Both axles of a 370 kg vehicle swing on ball joints under the middle of its frame. Design the piece that holds these balls on one side; the same piece holds them on the other, so we need 200 a year.

The datum is the height of the balls' centres, midway between them. The balls sit 50 mm ahead and 50 mm behind. Each is 25 mm wide, in an eye of 50 mm diameter, and is held by an M20 bolt across the vehicle. Above runs a 40 mm square steel cross tube, its underside 43 mm up; a battery tray lies on top of it. Each axle is offered up from below with its ball already fitted.

Each ball brings, bumps included, 2.4 kN along the vehicle, 1.6 kN up or down and 1.3 kN sideways. It works in road spray.

One plate carries both balls, so their spacing comes from the laser and not from the welder. It is 8 mm S235, which welds to the tube.

A slot 40.4 mm wide straddles the tube and reaches 30 mm up its sides. The plate therefore locates itself, seats on the underside, and can be welded along both flanks while staying 10 mm below the battery tray.

In its own plane the plate is very stiff; the side load sets the thickness. The tube's nearest corner is 30 mm along and 43 mm up from the ball's centre, so 52 mm away. Half of 1.3 kN on each plate at that distance gives 34 N m. Over a strip as wide as the plate's rounded end, 52 mm, that is 61 MPa, about a quarter of the yield strength.

The holes are 20.3 mm for the M20 bolts, with almost 16 mm of metal round them. The lower edge of the inner face is bevelled 1 mm deep at 15 degrees, to lead the ball in from below. That face is masked during powder coating, so the paint doesn't close the fork. This leaves it bare, and road spray would rust it, so it is sprayed with cavity wax once the bolts are tight.

CAD program (CadQuery, mm):

```python
"""Apex lug. x runs along the vehicle and y up, both from the brief's datum; z = 0 is the inner face."""

from math import radians, tan
import cadquery as cq

TYRE_D = 480
AXLE_Z = TYRE_D / 2
TUBE = 40
CRADLE_TOP = 323
APEX_Y = 50
APEX_LUG_T = 8
APEX_D = 20
APEX_LUG_R = 26
LEAD_IN = (1, 15)


def bevel(edge_y, depth, angle):
    """A ramp in a plate's face z = 0: so deep at the edge y = edge_y, and running out along +y."""
    return (
        cq.Workplane("YZ", origin=(0, edge_y, 0))
        .polyline([(0, 0), (depth / tan(radians(angle)), 0), (0, depth)])
        .close()
        .extrude(200, both=True)
    )


def make_apex_lug():
    under, fork, r = CRADLE_TOP - TUBE - AXLE_Z, TUBE / 2 + 0.2, APEX_LUG_R
    shoulder, top = 18, under + 30
    half = [(APEX_Y + r, -r), (APEX_Y + r, shoulder), (fork + 16, top), (fork, top), (fork, under)]
    return (
        cq.Workplane("XY")
        .polyline(half + [(-x, y) for x, y in half[::-1]])
        .close()
        .extrude(APEX_LUG_T)
        .edges("|Z")
        .filter(lambda e: abs(e.Center().y - shoulder) < 0.01)
        .fillet(16)
        .edges("|Z")
        .filter(lambda e: abs(e.Center().y - top) < 0.01 and abs(e.Center().x) > fork + 1)
        .fillet(3)
        .edges("|Z and <Y")
        .fillet(22)
        .faces(">Z")
        .workplane(origin=(0, 0, 0))
        .pushPoints([(APEX_Y, 0), (-APEX_Y, 0)])
        .hole(APEX_D + 0.3)
        .cut(bevel(-r, *LEAD_IN))
    )


result = make_apex_lug()
```
